A suction robot's flat chamber roof needs an upright along each side, which also carries a circuit board. Datum: middle of the upright's foot; x runs along the robot.
- Roof: M3 at x 0, ±62, ±141. It loads the upright with 555 N, spread between cross beams that end on the inner face (M3 at x ±163.5, heights 12 and 44).
- Wheel struts push inward with 400 N at x ±141, height 60.5; M5.
- Cover: inner face at height 101.5, and at x ±179.6 at height 55, leaning in by 6°. Leave 2 mm for foam. M3 from above at x 0, ±102.
- End walls: at x ±177.9, up to height 55.
- Board, inside: M3 at x ±62, heights 35 and 87.
- Motor leads: 18 x 9 mm grommet slots for a 2 mm panel, at x ±47, height 11.
- Outdoors; 120 a year.

The upright must be a beam, a strut's abutment and a sealed wall at once. I mill it from 6 mm 6061 plate, so both faces stay as bought, and 6 mm has room for M3 threads in the edges.

It fills the cover's height, 99.5 mm. The roof bends it with 555 x 0.327 / 8 = 23 N m. With a 5 mm frame and a 2 mm web that is about 5 MPa, so I pocket the middle from inside. The 2 mm skin is also what the grommets need.

The ends stay solid. Each strut pushes 22.5 mm from the cross beam's screws: 9 N m, or 33 MPa even if only 45 mm of the height helps.

Fingers 8 mm wide grow from the frame to the board's four threads and leave the leads free room between them. The lower two also hold the foot threads at ±62.

Ten screw holes run right through this wall: four for the board, two for the struts and four for the cross beams. The foot meets the roof metal to metal. To keep the rain out, the board's screws are set with thread lock, and the foot, the struts' ends and the heads of the cross beams' screws are bedded in sealant.

CAD program (FreeCAD, mm):

```python
"""Side rib. Drawn flat: y is its height, and z = 0 its outer face. Above the sill, the end walls' top, it fills the open side of the cover, here called its wing."""

import math
import FreeCAD as App
import Part
from FreeCAD import Vector

PITCH = {2.5: 0.45, 3: 0.5, 4: 0.7, 5: 0.8, 6: 1, 8: 1.25}  # ISO 261 coarse
CLEAR = {2.5: 2.9, 3: 3.4, 4: 4.5, 5: 5.5, 6: 6.6, 8: 9}  # ISO 273 medium
GASKET_GAP = 2
BASE_Z = 17
BASE_T = 3
FLOOR = BASE_Z + BASE_T  # the roof's top, under the rib's foot; SILL, WING_Z, AXLE_Z and DRIVER_Z count from 20 mm below it
RIB_T = 6
RIB_SKIN = 2
RIB_FOOT_X = (-141, -62, 0, 62, 141)
BEAM_X = 161
BEAM_T = 5
BEAM_MIDDLE = BEAM_X + BEAM_T / 2
BEAM_END_Z = (12, 44)
SILL = 75
COVER_T = 2.5  # a 4 mm sheet once formed
COVER_DRAFT = 6
WING_X = 177
WING_Z = 124
WING_EDGE = 6
WING_SCREW_X = (-102, 0, 102)
AXLE_X = 153
AXLE_Z = 45
SPACER_X, SPACER_Z, SPACER_D = -12, 35.5, 16
LEAD_X = -106
LEAD_Z = -14
LEAD_SLOT = (18, 9)
LEAD_LIP = 1.8
BOARD_EDGE = 4
DRIVER_BOARD = (132, 60)
DRIVER_Z = 81
SIDES = (1, -1)
CORNERS = ((1, 1), (1, -1), (-1, 1), (-1, -1))
UP = Vector(0, 0, 1)


def tan(angle):
    return math.tan(math.radians(angle))


def cos(angle):
    return math.cos(math.radians(angle))


def four(x, y):
    return [(sx * x, sy * y) for sx, sy in CORNERS]


def board_holes(size):
    return four(size[0] / 2 - BOARD_EDGE, size[1] / 2 - BOARD_EDGE)


def slot(x, y, z, length, width, height):
    """A round-ended bar along x, centred on x and y, that rises from z."""
    r = width / 2
    c = length / 2 - r
    a, b = Vector(x - c, y - r, z), Vector(x + c, y - r, z)
    d, e = Vector(x + c, y + r, z), Vector(x - c, y + r, z)
    outline = Part.Wire([
        Part.LineSegment(a, b).toShape(),
        Part.Arc(b, Vector(x + c + r, y, z), d).toShape(),
        Part.LineSegment(d, e).toShape(),
        Part.Arc(e, Vector(x - c - r, y, z), a).toShape(),
    ])
    return Part.Face(outline).extrude(Vector(0, 0, height))


def upright_edges(shape, *heights):
    """The edges along z that stand at the given heights in y."""
    return [e for e in shape.Edges
            if e.BoundBox.ZLength > 1 and any(abs(e.CenterOfMass.y - y) < 0.01 for y in heights)]


def bore(part, places, d, depth, point=False):
    """Holes that run from each place, a point and its outward direction, into the part; point leaves the drill's cone."""
    for p, out in places:
        hole = Part.makeCylinder(d / 2, depth, p, -out)
        if point:
            hole = hole.fuse(Part.makeCone(d / 2, 0, 0.3 * d, p - out * depth, -out))
        part = part.cut(hole)
    return part


def drilled_depth(d, depth):
    return depth + 2 * PITCH[d]


def tapped(part, places, d, depth):
    """Blind threads, with the tap drill's extra depth."""
    part = bore(part, places, d - PITCH[d], drilled_depth(d, depth), point=True)
    return bore(part, places, d, depth)


RIB_INSET = COVER_T + GASKET_GAP
RIB_H, RIB_END = WING_Z - RIB_INSET - FLOOR, WING_X + (WING_Z - SILL) * tan(COVER_DRAFT) - RIB_INSET / cos(COVER_DRAFT)
RIB_DRIVER_HOLES = [(x, y + DRIVER_Z - FLOOR) for x, y in board_holes(DRIVER_BOARD)]
RIB_LEAD_HOLES = [(s * (AXLE_X + LEAD_X), AXLE_Z + LEAD_Z - FLOOR) for s in SIDES]
RIB_SPACER_HOLES = [(s * (AXLE_X + SPACER_X), AXLE_Z + SPACER_Z - FLOOR) for s in SIDES]
RIB_BEAM_HOLES = [(s * BEAM_MIDDLE, z) for s in SIDES for z in BEAM_END_Z]
RIB_FRAME, RIB_BOSS, RIB_POCKET_R = 5, 9, 5

sill = SILL - FLOOR
top = RIB_END - (RIB_H - sill) * tan(COVER_DRAFT)
outline = [(-RIB_END, 0), (RIB_END, 0), (RIB_END, sill), (top, RIB_H), (-top, RIB_H), (-RIB_END, sill), (-RIB_END, 0)]
rib = Part.Face(Part.makePolygon([Vector(x, y, 0) for x, y in outline])).extrude(Vector(0, 0, RIB_T))
rib = rib.makeFillet(WING_EDGE - RIB_INSET, upright_edges(rib, RIB_H))

# the solid ends take each spacer's load to a cross beam
depth = RIB_T - RIB_SKIN
width = 2 * (AXLE_X + SPACER_X) - SPACER_D
pockets = Part.makeBox(width, RIB_H - 2 * RIB_FRAME, depth, Vector(-width / 2, RIB_FRAME, RIB_SKIN))
roots = [(x, y, RIB_FRAME if y < DRIVER_Z - FLOOR else RIB_H - RIB_FRAME) for x, y in RIB_DRIVER_HOLES]
for x, y, root in roots:  # fingers from the frame carry the driver board, clear of its leads
    finger = slot(x, root, RIB_SKIN, 2 * abs(y - root) + RIB_BOSS - 1, RIB_BOSS - 1, depth)
    pockets = pockets.cut(finger.rotated(Vector(x, root, 0), UP, 90))
bosses = [(0, RIB_FRAME), *((x, RIB_H - RIB_FRAME) for x in WING_SCREW_X)]
for x, y in bosses:
    pockets = pockets.cut(Part.makeCylinder(RIB_BOSS - 2, depth, Vector(x, y, RIB_SKIN)))
# all corners along the frame, as a cutter leaves them
pockets = pockets.makeFillet(RIB_POCKET_R + 0.5, upright_edges(pockets, RIB_FRAME, RIB_H - RIB_FRAME))
rib = rib.cut(pockets)

for x, y in RIB_LEAD_HOLES:
    # room for the grommets' flanges
    length, width = (size + 2 * LEAD_LIP + 1 for size in LEAD_SLOT)
    rib = rib.cut(slot(x, y, RIB_SKIN, length, width, depth))
rib = rib.removeSplitter()
for x, y in RIB_LEAD_HOLES:
    rib = rib.cut(slot(x, y, 0, *LEAD_SLOT, RIB_T))

for d, points in ((3, RIB_DRIVER_HOLES), (CLEAR[5], RIB_SPACER_HOLES), (CLEAR[3], RIB_BEAM_HOLES)):
    rib = bore(rib, [(Vector(x, y, RIB_T), UP) for x, y in points], d, RIB_T)
feet = [(Vector(x, 0, RIB_T / 2), Vector(0, -1, 0)) for x in RIB_FOOT_X]
wing_screws = [(Vector(x, RIB_H, RIB_T / 2), Vector(0, 1, 0)) for x in WING_SCREW_X]
rib = tapped(rib, feet + wing_screws, 3, 8)

result = rib.removeSplitter()
Part.show(result)
```
